A low vacuum cup for light mouldings needs its flexible body. The gripper has little height here: 16 mm from the body's underside to its top, and 27 mm of diameter.

On the underside sits a flat sponge ring, 22.5 mm outside and 9 mm inside, which must be held without leaks. The top goes by hand over a fitting on the same axis. Its 9.5 mm hexagon stops the body; below it are a stem 6.7 mm across and 3.5 mm long and a flange head 9 mm across and 2 mm thick, chamfered to 6.5 mm at the tip.

Travel is 3 mm or more for no more than 5 N, with 10° of tilt. The cup is rated 4.8 N at 0.6 bar, and nothing may let go at 9.7 N. Work is at up to 80 °C; 50,000 are needed a year.

The fitting takes 5.5 mm of the 16 mm height, so one and a half folds fit below it and the body ends at 14.3 mm. The fold is 24.5 mm across, with a 14.5 mm waist. A 0.7 mm wall keeps the push to an estimated 3.5 N over 4 mm of stroke.

At that waist, 9.7 N over 30 mm² is 0.32 MPa, light duty for 50 Shore A silicone, which also takes the heat.

The short stem leaves about 3 mm to seal on. The bore is 6 mm, stretched 12%, and a groove 8.6 mm across and 2 mm high, 3.5 mm down, closes round the flange head. Pull-off is estimated at 28 N even when wet.

The lip is flat below, from 14.5 mm diameter outward, for a 4 mm glue band. A small bead runs round the neck's top. Transfer moulding fills the thin wall with core and splits already locked.

The model, in FreeCAD:

```python
"""Body D."""

import math
import FreeCAD as App
import Part
from FreeCAD import Vector


class Lip:
    """Heights on a body run up from the lip's glue face, which backs the sponge from its rim in to the waist."""
    d = 23.5
    brim_w = 2.5  # the flatter outer part of the upper side
    brim_z = 0.9  # thickness where that ends
    glue_d = 14.5  # the inner edge of the glue face; 70% of the sponge's back is glued


class Bellows:  # 1.5 folds
    wall = 0.7
    waist_d = 14.5
    waist_h = 0.7
    waist_z = 2.4
    fold_d = 24.5
    fold_z = 5.1
    rim_h = 1.3
    rim_r = 0.7
    crease_r = 0.5  # inside the rim


class Neck:
    d = 13.5
    foot_z = 6.7
    foot_r = 0.5
    top_z = 14.3
    top_r = 0.5
    mouth_d = 6.6
    roof_z = 5.9  # where the bore opens into the chamber


class Seat:
    """The bore that snaps over a fitting. Depths run down from the top of the neck, which stops on the fitting's hexagon."""
    bore_d = 6  # stretched over the fitting's stem, which is the seal
    lead_h = 0.4
    throat = 3.5  # the stem's length: the head catches behind a square step at this depth
    catch_d = 8.6
    catch_h = 2  # a groove for a flange head


LIP_EDGE = 0.5
BRIM_R = 2
FUNNEL_R = 1  # from the glue face a funnel leads up into the lowest waist
WAIST_BLEND = 0.55  # radius, as a share of the waist's height
BEAD_OUT, BEAD_H, BEAD_R = 0.3, 0.8, 0.4
CROWN_W, CROWN_H, CROWN_R = 1.6, 0.7, 1.5
ROOF_R, SEAT_R = 0.5, 0.5  # stretched silicone tears at sharper corners


def half_section(corners):
    """A half section through the axis, from corners (radius, height, blend radius)."""
    points = [Vector(r, 0, z) for r, z, blend in corners]
    bends = []  # start, middle and end of each corner's blend
    for i, (r, z, blend) in enumerate(corners):
        corner = points[i]
        if not blend:
            bends.append((corner, corner, corner))
            continue
        back = (points[i - 1] - corner).normalize()
        ahead = (points[(i + 1) % len(points)] - corner).normalize()
        half = back.getAngle(ahead) / 2
        reach = blend / math.tan(half)
        middle = corner + (back + ahead).normalize() * (blend / math.sin(half) - blend)
        bends.append((corner + back * reach, middle, corner + ahead * reach))

    edges = []
    for i, (start, middle, end) in enumerate(bends):
        edges.append(Part.LineSegment(bends[i - 1][2], start).toShape())
        if corners[i][2]:
            edges.append(Part.Arc(start, middle, end).toShape())
    return Part.Face(Part.Wire(edges))


def inner_cone(start, end, wall):
    """The inner face of a cone of the bellows, as (height of its tip, slope)."""
    slope = (end[1] - start[1]) / (end[0] - start[0])
    return start[1] - slope * start[0] + math.copysign(wall * math.hypot(1, slope), slope), slope


# The outside from the brim to the foot of the neck; each pair of corners is a cone.
waist_r, waist_blend = Bellows.waist_d / 2, Bellows.waist_h * WAIST_BLEND
fold_r = Bellows.fold_d / 2
bellows_corners = [
    (Lip.d / 2 - Lip.brim_w, Lip.brim_z, BRIM_R),
    (waist_r, Bellows.waist_z - Bellows.waist_h / 2, waist_blend),
    (waist_r, Bellows.waist_z + Bellows.waist_h / 2, waist_blend),
    (fold_r, Bellows.fold_z - Bellows.rim_h / 2, Bellows.rim_r),
    (fold_r, Bellows.fold_z + Bellows.rim_h / 2, Bellows.rim_r),
    (Neck.d / 2, Neck.foot_z, Neck.foot_r),
]

bead, under_bead = Neck.d / 2 + BEAD_OUT, Neck.top_z - CROWN_H - BEAD_H
neck_corners = [
    (Neck.d / 2, under_bead - 2 * BEAD_OUT, BEAD_R),
    (bead, under_bead, BEAD_R),
    (bead, Neck.top_z - CROWN_H, Neck.top_r),
    (bead - CROWN_W, Neck.top_z, CROWN_R),
]

outside = [(Lip.d / 2, 0, 0), (Lip.d / 2, LIP_EDGE, 0)] + bellows_corners + neck_corners

# The room inside lip and folds. The lip thickens from its edge to the waist; the folds have an even wall.
under_tip, under_slope = inner_cone(bellows_corners[2], bellows_corners[3], Bellows.wall)
over_tip, over_slope = inner_cone(bellows_corners[4], bellows_corners[5], Bellows.wall)
inner_r = waist_r - Bellows.wall
crease_x = (over_tip - under_tip) / (under_slope - over_slope)
chamber = [
    (Lip.glue_d / 2, 0, 0),
    (inner_r, Bellows.waist_z / 2, FUNNEL_R),
    (inner_r, under_tip + under_slope * inner_r, waist_blend + Bellows.wall),
    (crease_x, over_tip + over_slope * crease_x, Bellows.crease_r),
    ((Neck.roof_z - over_tip) / over_slope, Neck.roof_z, ROOF_R),
]

# Lead-in, throat and catch for the fitting. Under a groove the port is as wide as the throat.
bore_r, catch_r, step = Seat.bore_d / 2, Seat.catch_d / 2, Neck.top_z - Seat.throat
seat = [
    (Neck.mouth_d / 2, Neck.top_z, 0),
    (bore_r, Neck.top_z - Seat.lead_h, SEAT_R),
    (bore_r, step, 0),
    (catch_r, step, SEAT_R),
    (catch_r, step - Seat.catch_h, SEAT_R),
    (bore_r, step - Seat.catch_h, SEAT_R),
    (bore_r, Neck.roof_z, 0),
]

# Up the outside, down through the seat and the chamber
section = half_section(outside + seat + chamber[::-1])
result = section.revolve(Vector(0, 0, 0), Vector(0, 0, 1), 360)
Part.show(result)
```
